Design the rim of a 90 mm crawler wheel; its rubber tyre is bonded to it. It bolts to the inner face of a hub disc, and that face is the datum.

The disc is 73.94 mm across and 3 mm thick at its edge. Six M3 screws pass it on a radius of 31 mm, the first at 15°, and reach 6.2 mm inward. A fixed bearing boss, 48 mm across, comes up through the rim to within 0.5 mm of the disc. Grit must have a hard way to its seal. Another fixed boss, beside the tyre, limits the wheel to less than 16.5 mm inward. Outward there is room for 6 mm.

The wheel passes 8 N m at peak and may see about 700 N in a drop. It runs in sewage. We build 600 a year.

This is a ring with a flange, so it is turned from 6061-T6, drilled, and nickel-plated for the sewage.

The ring runs from 15.5 mm inside the datum, 1 mm clear of the fixed boss, to 3 mm outside it. There a 74 mm recess takes the disc's edge. The disc centres the rim and carries a drop directly, so the screws only clamp and drive: 8/0.031 = 258 N over six, 43 N each.

The flange is 6 mm thick, which gives the M3 screws two diameters of thread. Its bore of 56 mm leaves 4 mm round the boss, and the skirt inside it surrounds the boss, so grit has to turn two corners.

The tyre's bed is 78 mm across with a shallow well, 1 mm deep and 9 mm wide at its floor. It holds the rubber sideways in addition to the bond.

CAD program (build123d, mm):

```python
"""Small rim. z runs outward from its inner end; the datum, the disc's inner face, lies at z = 15.5."""

import math
from build123d import *

DISC_Y = 65.5
DISC_D = 74
DISC_SCREW_R = 31
DISC_SCREW_START = 15
SMALL_Y = 50
SMALL_WIDE = 18.5
SMALL_RIM_D = 78
X = Vector(1, 0, 0)
Z = Vector(0, 0, 1)
DOWN = (Align.CENTER, Align.CENTER, Align.MAX)


def polar(r, angle):
    return r * math.cos(math.radians(angle)), r * math.sin(math.radians(angle))


def circle_of(r, count, start=0):
    return [polar(r, start + 360 * k / count) for k in range(count)]


def facing(point, normal, across=None):
    return Location(Plane(origin=point, z_dir=normal, x_dir=across))


def on_z(z, way, points):
    return [facing((x, y, z), way * Z, X) for x, y in points]


def bore(places, d, depth):
    with Locations(*places):
        Cylinder(d / 2, depth, align=DOWN, mode=Mode.SUBTRACT)


def profile(*points):
    """Half section of a turned piece, as (radius, z)."""
    with BuildSketch(Plane.XZ) as sketch:
        Polygon(*points, align=None)
    return sketch.sketch


DISC_SCREWS = circle_of(DISC_SCREW_R, 6, DISC_SCREW_START)


def small_rim_bed():
    r = SMALL_RIM_D / 2
    return [(r, 0), (r, 2), (r - 1, 3), (r - 1, 12), (r, 13), (r, SMALL_WIDE)]


floor = DISC_Y - SMALL_Y
with BuildPart() as rim:
    revolve(profile((35.5, 0), *small_rim_bed(), (DISC_D / 2, SMALL_WIDE), (DISC_D / 2, floor), (28, floor), (28, floor - 6), (35.5, floor - 6)), Axis.Z)
    bore(on_z(floor, 1, DISC_SCREWS), 3, 6)

result = rim.part
```
